- Red cover on a toy robot's chest that glows when the LED behind it flashes.
- Datum: x from the middle plane, height from the floor, depth forward of the body's seam plane.
- The chest skin is nearly elliptical: half width and depth are 31.8 and 36.5 mm at height 104, 30.3 and 36 at 112, 27.5 and 33 at 118.
- The seat is sunk 0.35 mm into that skin. It is a bow about 41 mm wide, from height 101 to 117, its lower edge arched to 109, inside a rounded rim 1.6 mm high.
- The chest has 2.35 mm holes at x ±14.5, height 108.5. Each opens inside on a flat 5 mm seat at depth 28.6.
- The LED stands at x 0, height 111.4, behind a slot of about 18 × 4 mm.
- Fingernails pick at it, and the toy is dropped from 850 mm.
- 200,000 a year, at toy prices.

Colour, clarity and price point to polystyrene, dyed a deep red that still passes the LED's light, and injection moulded.

The back follows the chest skin 0.3 mm below its surface, so the lens lies almost on the floor of its seat. The front follows a fuller surface of its own and stands roughly 1 to 2 mm proud, which makes the lens about 1.3 to 2.3 mm thick along the draw. PS is brittle, so that thickness and the chest wall close behind it matter in a drop.

The edge narrows slightly toward the front. It leaves 0.15 mm at the seat's floor and about 0.4 mm at the rim, which is tight for a fingernail.

Two 2.2 mm pegs pass through the chest's holes. Their ends are staked into heads 4 mm across and 0.8 mm thick on the flat seats. That needs no screw or glue.

CAD program (FreeCAD, mm):

```python
"""Chest lens. z is the height from the floor; the front faces -y, so y is minus the depth."""

import math
import FreeCAD as App
import Part
from FreeCAD import Vector

WALL = 1.35
GROOVE = 0.35           # depth of the lens's seat in the chest
STAKE_D, STAKE_HEAD_D, STAKE_HEAD_H = 2.2, 4.0, 0.8     # staked pegs of the lenses
FULL = 2.05             # fullness of the forms' sections: 2 is an ellipse
# Rows of a form: height, middle, half width, front, back
CHEST = ((91, 0, 28, 32, 23), (94, 0, 31.5, 36.3, 26.3), (104, 0, 31.8, 36.5, 26.5), (112, 0, 30.3, 36, 25.5), (118, 0, 27.5, 33, 22.5), (122, 0, 22.5, 28, 18.5), (126.5, 0, 14, 18, 11))
LENS_OUTLINE = ((0, 116.8), (7, 116.5), (13, 115.2), (17.5, 112.5), (20, 108.3), (19.9, 104), (17.6, 101.3), (14.3, 101.9), (10.8, 104.8), (6.5, 108), (0, 109.4))
LENS = ((94, 0, 31.5, 35.5, 26), (102, 0, 32, 37.7, 26), (110, 0, 31.3, 38.2, 26), (115, 0, 29.5, 36.6, 26), (123, 0, 24, 28, 20))
LENS_PEGS = ((-14.5, 108.5), (14.5, 108.5))


def row_at(rows, z):
    """The form's row at z, on curves that pass through the given rows and never overshoot them."""
    z = min(max(z, rows[0][0]), rows[-1][0])
    k = min(sum(r[0] <= z for r in rows), len(rows) - 1) - 1
    step = rows[k + 1][0] - rows[k][0]
    t, row = (z - rows[k][0]) / step, [z]
    for c in range(1, 5):
        before, here, after = ((rows[j + 1][c] - rows[j][c]) / (rows[j + 1][0] - rows[j][0]) for j in (max(k - 1, 0), k, min(k + 1, len(rows) - 2)))
        p, q = (2 * here * other / (here + other) if here * other > 0 else 0 for other in (before, after))
        row.append((1 + 2 * t) * (1 - t) ** 2 * rows[k][c] + t * (1 - t) ** 2 * step * p + t * t * (3 - 2 * t) * rows[k + 1][c] + t * t * (t - 1) * step * q)
    return row


def front_y(form, x, z):
    """Where the form's front lies at x, z."""
    _, mid, half, front, _ = row_at(form, z)
    return -front * max(1 - abs((x - mid) / half) ** FULL, 0) ** (1 / FULL)


def loop(points):
    curve = Part.BSplineCurve()
    curve.interpolate(Points=points, PeriodicFlag=True, Parameters=[float(k) for k in range(len(points) + 1)])
    return Part.Wire([curve.toShape()])


def section(z, mid, half, front, back, start=80, step=10):
    points = []
    for turn in (math.radians(start + k) for k in range(0, 360, step)):
        c, s = math.cos(turn), math.sin(turn)
        r = (abs(c) ** FULL + abs(s) ** FULL) ** (-1 / FULL)
        points.append(Vector(mid + half * r * c, r * s * (back if s > 0 else front), z))
    return points


def skinned(sections):
    """A smooth solid through rings of points."""
    surface = Part.BSplineSurface()
    surface.approximate([ring + ring[:1] for ring in sections], 3, 3, 2, 0.02, ParamType="ChordLength")
    skin = surface.toShape()
    caps = [Part.Face(Part.Wire([edge])) for edge in skin.Edges if len(edge.Vertexes) == 1]
    shell = Part.Compound([skin] + caps)
    shell.sewShape()
    return Part.makeSolid(shell.Shells[0])


def lofted(form):
    """The form as a solid."""
    low, high = form[0][0], form[-1][0]
    fine = [row_at(form, low + (high - low) * (1 - math.cos(k * math.pi / 120)) / 2) for k in range(121)]
    run = [0]
    for a, b in zip(fine, fine[1:]):
        run.append(run[-1] + math.dist(a, b))
    count = min(max(round(run[-1]), 16), 60)
    sections = []
    for k in range(count + 1):
        s = run[-1] * k / count
        i = min(sum(r <= s for r in run), len(run) - 1) - 1
        t = (s - run[i]) / (run[i + 1] - run[i])
        sections.append(section(*(a + (b - a) * t for a, b in zip(fine[i], fine[i + 1]))))
    return skinned(sections)


def forward(shape, by):
    return shape.translated(Vector(0, -by, 0))


def whole(half):
    """A symmetric outline from its left half."""
    return (*half, *((-x, z) for x, z in half[-2:0:-1]))


def traced(outline, count=40):
    """Even steps along the smooth, clockwise outline: each point with the direction out of it."""
    curve = Part.BSplineCurve()
    curve.interpolate([Vector(x, z, 0) for x, z in (*outline * 3, outline[0])])        # the middle lap has no kink
    laps = curve.toShape()
    steps = []
    for k in range(count):
        t = laps.getParameterByLength(laps.Length * (1 + k / count) / 3)
        tangent = laps.tangentAt(t)
        steps.append((laps.valueAt(t), Vector(-tangent.y, tangent.x, 0)))
    return steps


def punch(form, outline, taper, grow=0, deep=2, high=2.5):
    """A prism along y that meets the form's front in the outline, and widens by taper for each mm forward."""
    marks = [(p, out, front_y(form, p.x, p.y)) for p, out in traced(outline)]

    def ring(lift, y=None):
        points = []
        for p, out, skin in marks:
            q = p + out * (grow + taper * lift)
            points.append(Vector(q.x, skin - lift if y is None else y, q.y))
        return loop(points)

    depths = [skin for *_, skin in marks]
    rings = [ring(-deep, max(depths) + deep + 0.5), ring(-deep), ring(high), ring(high, min(depths) - high - 8)]
    return Part.makeLoft(rings, True, True)


def rod(x, z, tip, root, d):
    """A round post along y, d across."""
    return Part.makeCylinder(d / 2, abs(root - tip), Vector(x, tip, z), Vector(0, root - tip, 0))


def seat_y(form, x, z):
    """The flat seat inside the shell, on which the head of a staked peg bears."""
    return round(max(front_y(form, x + dx, z + dz) for dx, dz in ((-2.6, 0), (2.6, 0), (0, -2.6), (0, 2.6))) + WALL + 0.8, 1)


def lens_blank(form, outline, face):
    """The stock of a lens: its outline, as far forward as the solid that gives its face."""
    return punch(form, outline, -0.1, -0.05, 1.5, 4.5).common(face)


def lens_pegs(form, solid, pegs, staked):
    """Pegs behind a lens: as staked, or as moulded, with the stock for their heads."""
    stock = 0 if staked else STAKE_HEAD_H * (STAKE_HEAD_D / STAKE_D) ** 2
    room = forward(solid, 0.2)
    parts = []
    for x, z in pegs:
        seat = seat_y(form, x, z)
        parts.append(rod(x, z, seat + stock, -45, STAKE_D).common(room))
        if staked:
            parts.append(rod(x, z, seat + STAKE_HEAD_H, seat, STAKE_HEAD_D))
    return parts


staked = True

chest = lofted(CHEST)
lens = lens_blank(CHEST, whole(LENS_OUTLINE), lofted(LENS))
lens = lens.cut(forward(chest, 0.05 - GROOVE))
lens = lens.fuse(lens_pegs(CHEST, chest, LENS_PEGS, staked))

result = lens
Part.show(result)
```
